We need a low bar across each end of a tracked robot, the same part front and rear, 240 a year. It carries a magnetic guide sensor and a rubber contact edge. Measure from the end panel's outer face, the centreline and the floor.

The panel is 3 mm thick and has clearance holes with M4 threads right behind them, 108 and 144 mm either side of centre, 43 mm up, and two 12 mm cable holes: one on centre, 52 mm up, and one 126 mm to the right as you face the panel, 44 mm up. The sensor is 17 mm deep, 180 wide and 35 high, with M4 threads in its top 70 mm either side of centre. Its underside must be 37 mm above the floor. The contact edge is 312 mm wide, 25 high, and glued on, facing outward. Both are fitted before the bar goes on the robot.

If the edge fails, the tracks push with up to 1,200 N before they slip. Stay 30 mm off the floor. Wet litter and ammonia.

Sensor and edge both want a flat seat, one facing down and one facing out, so the bar is a channel folded from 3 mm aluminium sheet, 312 mm long and powder-coated. The web's underside is 72 mm above the floor, which puts the sensor's underside at 37.

The channel is 28 mm wide inside. Its 4 mm bend radii leave 20 mm flat for the 17 mm sensor. The outer lip is 25 mm high, like the edge, with 18 mm of flat below the bend for the glue. Lip and edge end 50 mm above the floor, so a key reaches the screws at 43 mm straight from the front, beside the sensor. The leg on the panel is longer, 41 mm, to take those screws.

With 1,200 N spread along the lip, its root sees 1,200 x 11 / (312 x 3² / 6) = 28 MPa. A narrow post would load it harder.

CAD program (CadQuery, mm):

```python
"""Crossbar. x = 0 on the panel's outer face, z = 0 on top of the web, 75 above the floor."""

import cadquery as cq

CLEAR = {3: 3.4, 4: 4.5, 5: 5.5, 6: 6.6, 8: 9, 12: 12.5}
HULL_BUSH = (12, 3, 14)
BAR_HALF, BAR_TOP, BAR_DEPTH, BAR_LEG, BAR_LIP, BAR_T = 156, 75, 34, 41, 25, 3
BAR_SCREWS = [(y, 43) for y in (-144, -108, 108, 144)]
BAR_WAYS = [(0, 52), (126, 44)]
ALU_BEND = 4  # inside radius in 3 mm aluminium
GUIDE_X = BAR_DEPTH / 2
GUIDE_SCREWS = (-70, 70)

bend = ALU_BEND + BAR_T  # outside radius

bar = (
    cq.Workplane("XZ")
    .moveTo(0, -BAR_LEG)
    .lineTo(0, -bend)
    .tangentArcPoint((bend, bend))
    .lineTo(BAR_DEPTH - bend, 0)
    .tangentArcPoint((bend, -bend))
    .lineTo(BAR_DEPTH, -BAR_LIP)
    .lineTo(BAR_DEPTH - BAR_T, -BAR_LIP)
    .lineTo(BAR_DEPTH - BAR_T, -bend)
    .tangentArcPoint((-ALU_BEND, ALU_BEND))
    .lineTo(bend, -BAR_T)
    .tangentArcPoint((-ALU_BEND, -ALU_BEND))
    .lineTo(BAR_T, -BAR_LEG)
    .close()
    .extrude(BAR_HALF, both=True)
)

screws = (
    cq.Workplane("YZ")
    .pushPoints([(y, z - BAR_TOP) for y, z in BAR_SCREWS])
    .circle(CLEAR[4] / 2)
    .extrude(BAR_T)
)
ways = (
    cq.Workplane("YZ")
    .pushPoints([(y, z - BAR_TOP) for y, z in BAR_WAYS])
    .circle(HULL_BUSH[0] / 2)
    .extrude(BAR_T)
)
guides = (
    cq.Workplane("XY")
    .pushPoints([(GUIDE_X, y) for y in GUIDE_SCREWS])
    .circle(CLEAR[4] / 2)
    .extrude(-BAR_T)
)

result = bar.cut(screws).cut(ways).cut(guides)
```
